- Keeps mortar splashes and fingers away from a feed screw, its coupling and its motor, which hang under the deck of a wheeled machine.
- Datum: the deck's underside, at the frame's rear face; y runs forward, z up.
- The moving parts lie about a line at x = 0, z = −20. They are up to 50 mm wide and reach down to z = −42; the motor ends at y = 433.
- Frame tubes 40 mm high cross under the deck at y = 0 to 40, 200 to 240 and 445 to 485.
- The deck is 4 mm thick and can be tapped.
- A 5 mm motor lead must leave to the right at y = 428, through a 20 mm rubber grommet.
- It must come off from below for service.
- It carries only its own weight. 300 a year.

A cover without load can be thin: 1.5 mm DC01, laser-cut, bent to a hat and painted. It is 80 mm wide and 52 mm deep outside, which leaves 8.5 mm under the lowest part and 13.5 mm beside the widest.

One piece spans both bays, from y = 41 to 444, with 1 mm to the frame tubes at each end. The middle tube stands in the way, so the feet and the upper 41 mm of the walls are cut away there, with 1 mm of clearance. A channel 11 mm high still joins the two halves, so there is one guard to handle.

The frame tubes reach down only 40 mm. With plain ends, a slot 10.5 mm high and 77 mm wide would stay open to splashes under each end tube, and at the rear a fingertip could reach the turning screw. So the floor has a tab at each end, 70 mm wide and bent up to z = −38, 2 mm past the tube's underside. A 5 mm notch in each lower corner frees the bends. What stays open beside the tabs, 3.5 mm and the notches, is too narrow for a fingertip and lets little in.

Four M4 screws go up through the 18 mm feet into the tapped deck. The lead's hole is in the right wall, level with the motor.

The blank is too long for tumbling, so its 0.3 mm edge break is brushed by hand on both sides before bending.

The part in build123d (millimetres):

```python
"""Feed guard."""

import math
from build123d import *

DECK_Z = 310  # top of the frame
TUBE = 40
CROSS_Y = (220, 465)  # cross tubes
DECK_SOCKETS = [(197, y) for y in (396, 364, 428)]  # for both end switches and the feed motor
GROMMET_D = 20
SCREW_Z = DECK_Z - TUBE / 2
GUARD_W, GUARD_DEEP, GUARD_FOOT = 80, 52, 18
GUARD_HOLES = [(x, y) for x in (-50, 50) for y in (120, 390)]
TAB_W, TAB_TOP, TAB_NOTCH = 70, 2 - TUBE, 5  # tabs shut the ends below the frame tubes; notches in the lower corners free their bends
SKIN, SKIN_R = 1.5, 2
CLEAR = {3: 3.4, 4: 4.5, 5: 5.5, 6: 6.6, 8: 9, 10: 11, 12: 12.5}
EDGE_BREAK = 0.3  # on cut edges that a hand meets
PX = (1, 0, 0)
PY = (0, 1, 0)
PZ = (0, 0, 1)
CUT = Mode.SUBTRACT


def facing(at, way, across=None):
    """A place whose z points along way and whose x points along across."""
    return Plane(at, across or (PY if abs(way[0]) > 0.9 else PZ if way[0] else PX), way).location


def block(x0, x1, y0, y1, z0, z1, mode=Mode.ADD):
    with Locations(((x0 + x1) / 2, (y0 + y1) / 2, (z0 + z1) / 2)):
        Box(abs(x1 - x0), abs(y1 - y0), abs(z1 - z0), mode=mode)


def barrel(d, z0, z1, mode=Mode.ADD):
    with Locations((0, 0, (z0 + z1) / 2)):
        Cylinder(d / 2, abs(z1 - z0), mode=mode)


def holes(points, way, d, depth):
    """Holes in the face that looks along way."""
    with Locations(*[facing(p, way) for p in points]):
        barrel(d, 0, -depth, CUT)


def beside(points, t):
    """The line that runs t to the left of a line through points."""
    ways = [(Vector(b) - Vector(a)).normalized() for a, b in zip(points, points[1:])]
    lefts = [Vector(-w.Y, w.X) for w in ways]
    return [tuple(Vector(p) + (a + b) * (t / (1 + a.dot(b))))[:2] for p, a, b in zip(points, lefts[:1] + lefts, lefts + lefts[-1:])]


def bent_line(points, radii):
    """Straights joined by arcs."""
    corners = [Vector(p) for p in points]
    ways = [(b - a).normalized() for a, b in zip(corners, corners[1:])]
    start = corners[0]
    for corner, before, after, r in zip(corners[1:], ways, ways[1:], radii):
        back = r * math.tan(math.radians(before.get_angle(after)) / 2)
        Line(start, corner - before * back)
        start = corner + after * back
        TangentArc(corner - before * back, start, tangent=before)
    Line(start, corners[-1])


def folded(plane, points, t, r):
    """Section of a bent sheet: one face runs through points, the metal lies to its left, r is the inside radius."""
    lefts = [(Vector(b) - Vector(a)).cross(Vector(c) - Vector(b)).Z > 0 for a, b, c in zip(points, points[1:], points[2:])]
    other = beside(points, t)
    with BuildSketch(plane) as section:
        with BuildLine():
            bent_line(points, [r + t * left for left in lefts])
            bent_line(other, [r + t * (not left) for left in lefts])
            Line(points[0], other[0])
            Line(points[-1], other[-1])
        make_face()
    return section.sketch


def guard_sheet():
    """Hangs under the deck, round screw, coupling and motor. Origin under the deck, at the frame's rear face."""
    half, foot, start, end = GUARD_W / 2, GUARD_W / 2 + GUARD_FOOT, TUBE + 1, CROSS_Y[1] - TUBE / 2 - 1
    with BuildPart() as guard:
        hat = [(-foot, -SKIN), (-half, -SKIN), (-half, -GUARD_DEEP), (half, -GUARD_DEEP), (half, -SKIN), (foot, -SKIN)]
        extrude(folded(Plane.XZ.offset(-start), hat, SKIN, SKIN_R), end - start, dir=PY)
        block(-foot, foot, CROSS_Y[0] - TUBE / 2 - 1, CROSS_Y[0] + TUBE / 2 + 1, -TUBE - 1, 0, CUT)
        for y, inward in ((start, TAB_NOTCH), (end, -TAB_NOTCH)):
            block(-foot, foot, y, y + inward, -GUARD_DEEP - 1, TAB_NOTCH - GUARD_DEEP, CUT)
        floor = [(start, TAB_TOP), (start, -GUARD_DEEP), (end, -GUARD_DEEP), (end, TAB_TOP)]  # with a tab at each end
        extrude(folded(Plane.YZ, floor, SKIN, SKIN_R), TAB_W / 2, both=True)
        holes([(x, y, 0) for x, y in GUARD_HOLES], PZ, CLEAR[4], SKIN)
        holes([(half, DECK_SOCKETS[2][1], SCREW_Z - DECK_Z)], PX, GROMMET_D, SKIN)
    return guard.part


sheet = guard_sheet()
t = SKIN

with BuildPart() as piece:
    add(sheet)
    rims = piece.faces().filter_by(GeomType.PLANE).filter_by(lambda face: 2 * face.area < t * face.outer_wire().length)
    chamfer(rims.edges().filter_by(lambda edge: edge.length > 2 * t), EDGE_BREAK)

result = piece.part
```
